This wheel sits in the middle of a servo's gear train and passes its torque to a pinion through that pinion's hub.

Take z = 0 at the shoulder under the pinion's teeth, with the hub pointing down. The hub is 3.6 mm long, bored 3.04 mm for the pin it runs on and ground to 4.225 mm h6, and the wheel must hold on it without a key. The driving pinion has 16 teeth of module 0.3, 20 degrees, shift +0.35. Its teeth run from z = +0.2 to -2.1 mm on an axis 10.2 mm away, and the ratio is 3.25. Another wheel turns just below, with its upper face at z = -2.1 mm.

Worst torque is about 0.3 N m for two seconds; speed is up to 850 rpm. Grease for life, 0 to 40 °C. Yearly need: 1,000.

The ratio gives 52 teeth, and the 10.2 mm centres give a shift of -0.35. The width is free, up to the wheel below. I take 1.8 mm, which leaves 0.3 mm between the two faces and keeps the whole width inside the driving pinion's teeth.

At 0.3 N m the tooth force is 0.3 / 7.8 mm = 38 N. With a form factor of 0.34 that is 38 / (1.8 x 0.3 x 0.34), or about 210 MPa at the root. 16MnCr5, hobbed and case-hardened, takes that and resists wear.

The bore is ground to 4.2 mm H6 after hardening. With the hub's tolerance that leaves 9 to 25 µm of interference. I estimate that the loosest pair holds 1.2 times the worst torque, which is thin, so the first batch gets a slip test. A 0.15 mm chamfer on the upper face leads the hub in, and the shoulder stops the wheel square.

CAD program (FreeCAD, mm):

```python
"""Second wheel. Here z = 0 is its lower face; the pinion's shoulder, z = 0 in the brief, meets the upper face at z = 1.8."""

import math
import FreeCAD as App
import Part
from FreeCAD import Vector

EDGE = 0.3
PRESSURE_ANGLE, SHIFT, BACKLASH = 20, 0.35, 0.02
SECOND_WHEEL = (0.3, 52, -SHIFT, 1.8)  # module, teeth, shift, width
SECOND_HUB_D = 4.2


def tip_d(module, teeth, shift):
    return module * (teeth + 2 + 2 * shift)


def polar(radius, angle):
    return Vector(radius * math.cos(math.radians(angle)), radius * math.sin(math.radians(angle)), 0)


def gear_outline(module, teeth, shift):
    """Involute teeth, 2.25 modules deep; the first one points along x."""
    angle, tip = math.radians(PRESSURE_ANGLE), tip_d(module, teeth, shift) / 2
    pitch, root = module * teeth / 2, tip - 2.25 * module
    base = pitch * math.cos(angle)
    thickness = module * (math.pi / 2 + 2 * shift * math.tan(angle)) - BACKLASH

    def half_tooth(radius):
        roll = math.acos(min(base / radius, 1))
        return math.degrees(thickness / (2 * pitch) + math.tan(angle) - angle - math.tan(roll) + roll)

    def flank(points):
        curve = Part.BSplineCurve()
        curve.interpolate(points)
        return curve.toShape()

    start, step = max(base, root), 360 / teeth
    radii = [start + (tip - start) * (k / 4) ** 1.5 for k in range(5)]
    edges = []
    for middle in (k * step for k in range(teeth)):
        rising = [polar(r, middle - half_tooth(r)) for r in radii]
        falling = [polar(r, middle + half_tooth(r)) for r in reversed(radii)]
        feet = [polar(root, middle + a) for a in (-half_tooth(root), half_tooth(root), step - half_tooth(root))]
        if root < base:
            edges.append(Part.LineSegment(feet[0], rising[0]).toShape())
        edges.append(flank(rising))
        edges.append(Part.Arc(rising[-1], polar(tip, middle), falling[0]).toShape())
        edges.append(flank(falling))
        if root < base:
            edges.append(Part.LineSegment(falling[-1], feet[1]).toShape())
        edges.append(Part.Arc(feet[1], polar(root, middle + step / 2), feet[2]).toShape())
    return Part.Face(Part.Wire(edges))


module, teeth, shift, width = SECOND_WHEEL
bore = SECOND_HUB_D

disc = gear_outline(module, teeth, shift).extrude(Vector(0, 0, width))
disc = disc.cut(Part.makeCylinder(bore / 2, width))
rim = [
    e for e in disc.Edges
    if isinstance(e.Curve, Part.Circle)
    and abs(e.Curve.Radius - bore / 2) < 1e-4
    and abs(e.Curve.Center.z - width) < 1e-4
]
disc = disc.makeChamfer(EDGE / 2, rim)

result = disc
Part.show(result)
```
